This part closes the shaft end of a stepper motor, carries its front bearing and bolts it to the machine. Distances run rearward from the mounting face.

- Machine side: 110 mm square, pilot 55.5 x 1.5 mm, four 8.5 mm holes on an 88.9 mm square, with 13 mm M8 heads behind them.
- Bearing 20 x 52 x 15 mm, from 6 to 21 mm. It must be held both ways within 0.2 mm, against 200 N.
- Stator stack at 22 mm, bore 64 mm. The rotor starts at 27 mm and runs with a 0.1 mm gap.
- Four M5 screws at (49.5, -32) mm and every 90 degrees clamp the stack with 2.5 kN each. Head and washer are 4.5 mm high and must stay below the face.
- Winding ends: from 33.6 mm radius to an octagon 98.2 mm across flats, reaching 10.6 mm ahead of the stack.
- Loads: 430 N radial at the bearing, 23 N m.
- 10,000 a year, case near 100 C.

The bearing has to be concentric with a stator that leaves the rotor 0.1 mm. A spigot of 63.96 mm, 4 mm long, enters the 64 mm bore, and the bore of the 52 mm seat runs through it. The bell can then sit only 0.02 mm off centre.

A lip with a 47 mm bore stops the bearing toward the machine. Behind the bearing, a 55 x 2.15 mm groove takes a 2 mm circlip, which leaves 0.15 mm of movement.

At 10,000 a year the hollow shape suits die-casting in A380, with 1 degree of draft outside, 2 in the hollow, and machining stock on the fitting faces. The flange is 11 mm thick and the wall over the windings 4 mm. The corners behind the flange are recessed for the M8 heads.

Pockets 5.5 mm deep sink the screw heads 1 mm below the face. They open to the flange's edge. A small undercut at the pilot's foot lets a sharp-edged bore seat flat.

The model, in CadQuery:

```python
"""Front bell. Origin: the middle of the flange face. +z points to the machine, so distances rearward are negative."""

import math
import cadquery as cq

FRAME = 110
HALF = FRAME / 2
FRONT_L = 22  # front bell, with its flange
RECESS_EDGE = 35.5  # where a corner recess meets the side, from the middle
RECESS_CORNER = 38  # its inner corner, which clears an M8 socket head, bare or on a small ISO 7092 washer
RECESS_R = 7
EDGE_R = 4
FLANGE_T = 11
FLANGE_CORNER = 3.5
FLANGE_CORNER_R = 2
MOUNT_SQUARE = 88.9
MOUNT_D = 8.5
PILOT_D = 55.5
PILOT_H = 1.5
RELIEF_D = 60.5  # groove round the pilot's foot
RELIEF_W = 2
RELIEF_DEEP = 0.5
PILOT_UNDERCUT_W = 0.5  # takes the tool's radius from the foot, so that a sharp-edged bore seats on the flange
PILOT_UNDERCUT_DEEP = 0.2
TIE_AT = (49.5, -32)
TIE_HOLE = 5.5
POCKET_W = 13
POCKET_DEEP = 5.5  # the heads lie 1 under the mounting face, and 0.65 with the worst casting and washer
BEARING_OD = 52
BEARING_W = 15
BEARING_SUNK = 6  # the front one, behind the flange face
LIP_D = 47
SEAT_D = BEARING_OD + 0.015  # 52 H7
CLIP_GROOVE_D = 55
CLIP_GROOVE_W = 2.15  # a push on the shaft moves the rotor 0.15, onto the circlip
BORE_D = 64
HOLLOW_AT = 52  # half the width of the room for the coil ends, at the rim
TIE_BOSS = 5  # from a screw to the room
EAR_CORE_AT = (50.7, 38.8)  # lightens the heavy side of each ear from behind
EAR_CORE_D = 4
EAR_ROOT_R = 0.6  # stays clear of an M8 head
CAST_R = 1.5
FRONT_WALL = 4
REAR_WALL = 3
SPIGOT_D = BORE_D - 0.04  # centres each bell in the stator's bore
FRONT_SPIGOT_H = 4  # holds the circlip's groove
SPIGOT_FOOT = 0.4  # below the rim
LEAD_IN = 0.5
EDGE_BREAK = 0.3
STOCK = 0.5  # cast on where a face is machined
DRAFT_OUT = 1
DRAFT_IN = 2
STACK_FRONT = -FRONT_L
FRONT_BEARING = -BEARING_SUNK - BEARING_W


def turned(point, angle):
    """A point of the cross-section, turned about the axis."""
    c, s = math.cos(math.radians(angle)), math.sin(math.radians(angle))
    return (point[0] * c - point[1] * s, point[0] * s + point[1] * c, *point[2:])


def all_round(points, count):
    return [turned(p, k * 360 / count) for k in range(count) for p in points]


TIES = all_round([TIE_AT], 4)
BODY_CORNERS = all_round([(HALF, RECESS_EDGE, EDGE_R), (RECESS_CORNER, RECESS_CORNER, RECESS_R), (RECESS_EDGE, HALF, EDGE_R)], 4)
HOLLOW_CORNERS = all_round([(TIE_AT[0] - TIE_BOSS, -RECESS_EDGE + 1.5, 2.5), (TIE_AT[0] - TIE_BOSS, TIE_AT[1] + TIE_BOSS, 4), (HOLLOW_AT, TIE_AT[1] + TIE_BOSS, 2.5),
                            (HOLLOW_AT, RECESS_EDGE - 2.5, 2.5), (RECESS_CORNER + 1, RECESS_CORNER - 3, 6), (RECESS_CORNER - 3.5, RECESS_CORNER + 1.5, 6)], 4)
FLANGE_CORNERS = all_round([(HALF, HALF - FLANGE_CORNER, FLANGE_CORNER_R), (HALF - FLANGE_CORNER, HALF, FLANGE_CORNER_R)], 4)


def outline(corners, z):
    """A closed outline at height z, of straights and arcs through corners (x, y, radius)."""
    points = [cq.Vector(x, y, 0) for x, y, _ in corners]
    bends = []
    for k, at in enumerate(points):
        radius = corners[k][2]
        back, on = (points[k - 1] - at).normalized(), (points[(k + 1) % len(points)] - at).normalized()
        half = back.getAngle(on) / 2
        leg, rise = radius / math.tan(half), radius / math.sin(half) - radius
        bend = (at + back * leg, at + (back + on).normalized() * rise, at + on * leg)
        bends.append([(p.x, p.y) for p in bend])
    path = cq.Workplane("XY", origin=(0, 0, z)).moveTo(*bends[-1][2])
    for start, middle, end in bends:
        path = path.lineTo(*start).threePointArc(middle, end)
    return path.close()


def revolved(points):
    """A solid of revolution about the axis, from (diameter, z)."""
    return cq.Workplane("XZ").polyline([(d / 2, z) for d, z in points]).close().revolve(360, (0, 0, 0), (0, 1, 0))


def drafted(d, depth):
    """What a diameter becomes over that depth; a negative depth narrows it."""
    return d + 2 * depth * math.tan(math.radians(DRAFT_IN))


BOSS_D = SPIGOT_D + 2 * STOCK


def coil_hollow(rim, floor, spigot):
    """The room for the coil ends, round the bearing boss, from the cast rim to the floor."""
    depth = floor - rim
    boss = revolved([(0, rim), (drafted(BOSS_D, spigot), rim), (drafted(BOSS_D, depth + spigot), floor), (0, floor)])
    return outline(HOLLOW_CORNERS, rim).extrude(depth, taper=DRAFT_IN).cut(boss).faces(">Z").edges().fillet(CAST_R)


def screw_pockets():
    """Four pockets for the screw heads, each open to an edge of the flange."""
    pocket = (
        cq.Workplane("XY", origin=(TIE_AT[0] + POCKET_W / 2, TIE_AT[1], -POCKET_DEEP))
        .slot2D(2 * POCKET_W - 0.5, POCKET_W - 0.5)
        .extrude(POCKET_DEEP + STOCK, taper=-3)
        .faces("<Z").edges().fillet(CAST_R / 2)
    )
    pockets = pocket
    for k in range(1, 4):
        pockets = pockets.union(pocket.rotate((0, 0, 0), (0, 0, 1), 90 * k))
    return pockets


def pocket_pads():
    """The wall under and round each screw pocket."""
    return (
        cq.Workplane("XY")
        .pushPoints(TIES)
        .circle(POCKET_W / 2 + REAR_WALL)
        .extrude(-POCKET_DEEP - REAR_WALL, taper=5)
        .faces("<Z").edges().fillet(CAST_R)
    )


def front_hollow(rim):
    """The room less the pads, with a fillet where they meet."""
    room, pads = coil_hollow(rim, -FRONT_WALL, FRONT_SPIGOT_H), pocket_pads()
    own_edges = cq.Compound.makeCompound(room.edges().vals() + pads.edges().vals())

    def is_joint(edge):
        middle = cq.Vertex.makeVertex(*edge.positionAt(0.5).toTuple())
        return middle.distance(own_edges) > 0.001

    return room.cut(pads).edges().filter(is_joint).fillet(CAST_R / 2)


def pilot_groove():
    inside = RELIEF_D - 2 * RELIEF_W
    return revolved([(inside - 0.2, STOCK), (inside + 0.2, -RELIEF_DEEP), (RELIEF_D - 2 * RELIEF_DEEP, -RELIEF_DEEP), (RELIEF_D + 2 * STOCK, STOCK)])


def front_bell_outside():
    """The body stands on a plate, with a fillet at its root; the flange's outline trims both."""
    length = FRONT_L + 2 * STOCK
    plate = cq.Workplane("XY", origin=(0, 0, STOCK)).rect(2 * FRAME, 2 * FRAME).extrude(-FLANGE_T - STOCK)
    body = outline(BODY_CORNERS, STOCK).extrude(-length, taper=DRAFT_OUT)
    root = cq.selectors.BoxSelector((-FRAME / 1.5, -FRAME / 1.5, -FLANGE_T - 0.01), (FRAME / 1.5, FRAME / 1.5, -FLANGE_T + 0.01))
    flange = outline(FLANGE_CORNERS, STOCK).extrude(-length, taper=DRAFT_OUT)
    return plate.union(body).edges(root).fillet(EAR_ROOT_R).intersect(flange)


def front_bell_casting():
    rim, nose = STACK_FRONT - STOCK, PILOT_H + STOCK
    end = rim - FRONT_SPIGOT_H
    pilot = revolved([(0, nose), (PILOT_D + STOCK, nose), (RELIEF_D - 2 * RELIEF_W - 0.2, STOCK), (0, STOCK)])
    spigot = revolved([(0, rim), (drafted(BOSS_D, FRONT_SPIGOT_H), rim), (BOSS_D, end), (0, end)])
    ear_cores = (
        cq.Workplane("XY", origin=(0, 0, -FLANGE_T))
        .pushPoints(all_round([EAR_CORE_AT], 4))
        .circle(EAR_CORE_D / 2)
        .extrude(FLANGE_T - FRONT_WALL, taper=4)
    )
    return (
        front_bell_outside()
        .union(pilot)
        .union(spigot)
        .cut(front_hollow(rim))
        .cut(screw_pockets())
        .cut(pilot_groove())
        .cut(ear_cores)
    )


# (diameter, z) from the outside of the rim over the spigot to the mouth of the bearing seat
SPIGOT_END = STACK_FRONT - FRONT_SPIGOT_H
SPIGOT_PROFILE = [(1.5 * FRAME, STACK_FRONT), (BOSS_D + 6, STACK_FRONT), (BOSS_D + 6, STACK_FRONT + SPIGOT_FOOT), (SPIGOT_D, STACK_FRONT + SPIGOT_FOOT),
                  (SPIGOT_D, SPIGOT_END + LEAD_IN), (SPIGOT_D - 2 * LEAD_IN, SPIGOT_END), (SEAT_D + 2 * LEAD_IN, SPIGOT_END), (SEAT_D, SPIGOT_END + LEAD_IN)]
PILOT_UNDERCUT_D = PILOT_D - 2 * PILOT_UNDERCUT_DEEP
PILOT_PROFILE = [(LIP_D, PILOT_H - EDGE_BREAK), (LIP_D + 2 * EDGE_BREAK, PILOT_H), (PILOT_D - 2 * EDGE_BREAK, PILOT_H), (PILOT_D, PILOT_H - EDGE_BREAK),
                 (PILOT_D, PILOT_UNDERCUT_W), (PILOT_UNDERCUT_D, PILOT_UNDERCUT_W), (PILOT_UNDERCUT_D, 0), (1.5 * FRAME, 0)]

# turned: rim, spigot, bearing seat, lip, pilot, flange face and the circlip's groove
turnings = revolved([*SPIGOT_PROFILE, (SEAT_D, -BEARING_SUNK), (LIP_D, -BEARING_SUNK), *PILOT_PROFILE,
                     (1.5 * FRAME, 5), (0, 5), (0, STACK_FRONT - 10), (1.5 * FRAME, STACK_FRONT - 10)])
clip_groove = cq.Workplane("XY", origin=(0, 0, FRONT_BEARING - CLIP_GROOVE_W)).circle(CLIP_GROOVE_D / 2).extrude(CLIP_GROOVE_W)

bell = front_bell_casting().cut(turnings).cut(clip_groove)
bell = (
    bell.copyWorkplane(cq.Workplane("XY"))
    .rarray(MOUNT_SQUARE, MOUNT_SQUARE, 2, 2)
    .cskHole(MOUNT_D, MOUNT_D + 2 * EDGE_BREAK, 90)
)
bell = bell.copyWorkplane(cq.Workplane("XY")).pushPoints(TIES).hole(TIE_HOLE)

result = bell
```
